Cover wanted for the gear case and motor of a wheelchair's left lift actuator, to keep fingers, clothes and splashes off.

Datum: actuator's foot pin; y up along the actuator, x towards the motor, depth from its middle plane.
- Gear case and head: x −32 to 66, y 17 to 52, 48 mm deep overall. M3 threads in its outer face at (20, 31) and (−14, 48).
- Below that, the case's eye on the foot pin, 32 mm wide, and a 17 mm boss for the hand crank reach down to y −16. The pin's screw stands 18 mm outside the middle plane.
- Motor: 42 mm diameter, axis at x 41, up to y 184.
- Column, 51 × 32 mm, leaves upward from y 52.
- From below come a 5 mm lead at x 26 and a hand crank on the motor's axis.
- Inboard, a moving link passes the motor 23 mm from the middle plane.
- Outside, keep within 35 mm of it.
- Wiped daily. 300 a year.

The cover is a deep, curved shell, so I mould it in ABS with 2.5 mm walls. At 300 a year the tool must stay simple: two halves and no slides. Every side opening therefore runs out to the rim. The column's notch does, and so does the slot below for lead and crank. All walls have 1° of draft.

The face is 3 mm thick and lies on the gear case, 24 mm from the middle plane, so the outside stands at 27 mm. The motor, 21 mm in radius, clears it by 3 mm. The walls run 47 mm deep and stop 20 mm inboard of the middle plane, just short of the passing link.

Two countersunk M3 screws hold it to case and head, with their own heads flush for wiping. The outline encloses case and motor and hooks over the column above, with large corner radii and a 3 mm edge rounding.

The part in build123d (millimetres):

```python
"""Actuator cover left, about the foot pin. z points inboard: the outer face is at z = -27, the rim at z = 20."""

import math
from build123d import *

RIGHT, LEFT = -1, 1
CLEAR = {3: 3.4, 4: 4.5, 5: 5.5, 6: 6.6, 8: 9, 10: 11}
DRAFT = 1
CASE_W = 48
CASE_Y = (17, 44)
HEAD_T = 8
MODULE = 1
TEETH = 41
MOTOR_X = MODULE * TEETH
TUBE_Y = CASE_Y[1] + HEAD_T
COLUMN_X = (-32, 19)
COLUMN_W = 32
COLUMN_L = 372
COVER_WALL, COVER_TOP, COVER_DEPTH, LEAD_X, COVER_BOLTS = 2.5, 27, 47, 26, [(20, 31), (-14, 48)]


def rounded(corners):
    """A face inside the corners (x, y, radius); a corner without a radius is sharp."""
    if sum(a[0] * b[1] - a[1] * b[0] for a, b in zip(corners, [*corners[1:], corners[0]])) < 0:
        corners = corners[::-1]
    points, edges, ends = [Vector(c[0], c[1]) for c in corners], [], []
    for k, corner in enumerate(corners):
        here, radius = points[k], corner[2] if len(corner) > 2 else 0
        back, on = (points[k - 1] - here).normalized(), (points[(k + 1) % len(points)] - here).normalized()
        half = math.radians(back.get_angle(on)) / 2
        reach = radius / math.tan(half)
        ends.append((here + back * reach, here + on * reach))
        if radius:
            edges.append(Edge.make_three_point_arc(ends[-1][0], here + (back + on).normalized() * (radius / math.sin(half) - radius), ends[-1][1]))
    edges += [Edge.make_line(a[1], b[0]) for a, b in zip(ends, ends[1:] + ends[:1]) if (a[1] - b[0]).length > 1e-6]
    face = Face(Wire(edges))
    return face if face.normal_at().Z > 0 else -face


EYE_R = 16
COVER_OUTLINE = [(-20, -36, 34), (70, -36, 44), (70, 189, 12), (22, 191, 10), (-6, 198, 14), (-62, 158, 6), (-46, 132, 20), (8, 118, 22), (8, 70, 14), (-54, 70, 10), (-60, 0, 30)]


def cover_body(side):
    with BuildPart() as body:
        with BuildSketch(Plane.XY.offset(COVER_TOP)):
            add(rounded(COVER_OUTLINE))
        extrude(amount=-COVER_DEPTH, taper=-DRAFT)
        fillet(body.faces().sort_by(Axis.Z)[-1].edges(), 3)
        with Locations(*[(*p, COVER_TOP) for p in COVER_BOLTS]):
            CounterSinkHole(CLEAR[3] / 2, 3.4, depth=COVER_TOP - CASE_W / 2, counter_sink_angle=90)
        if side == LEFT:
            mirror(about=Plane.XY, mode=Mode.REPLACE)
    return body.part


side = LEFT

rim, (back, front), crown = COVER_TOP - COVER_DEPTH - 1, (COLUMN_X[0] - 1, COLUMN_X[1] + 1), COLUMN_W / 2 + 0.7
with BuildPart() as cover:
    add(cover_body(RIGHT))
    with BuildSketch(Plane.XY.offset(CASE_W / 2)):
        add(rounded(COVER_OUTLINE))
        offset(amount=-COVER_WALL)
    extrude(amount=-COVER_DEPTH, taper=-DRAFT, mode=Mode.SUBTRACT)
    with BuildSketch(Plane.XZ.offset(-TUBE_Y)):  # the column passes
        add(rounded([(back - 1, rim), (front + 1, rim), (front, crown), (back, crown)]))
    extrude(amount=-COLUMN_L, mode=Mode.SUBTRACT)
    with BuildSketch(Plane.XZ.offset(EYE_R)):  # the lead leaves, and the hand crank enters
        add(rounded([(LEAD_X - 5.5, rim), (MOTOR_X + 7, rim), (MOTOR_X + 6, 6, 6), (LEAD_X - 4.5, 6, 6)]))
    extrude(amount=30, mode=Mode.SUBTRACT)
    if side == LEFT:
        mirror(about=Plane.XY, mode=Mode.REPLACE)

result = cover.part
```
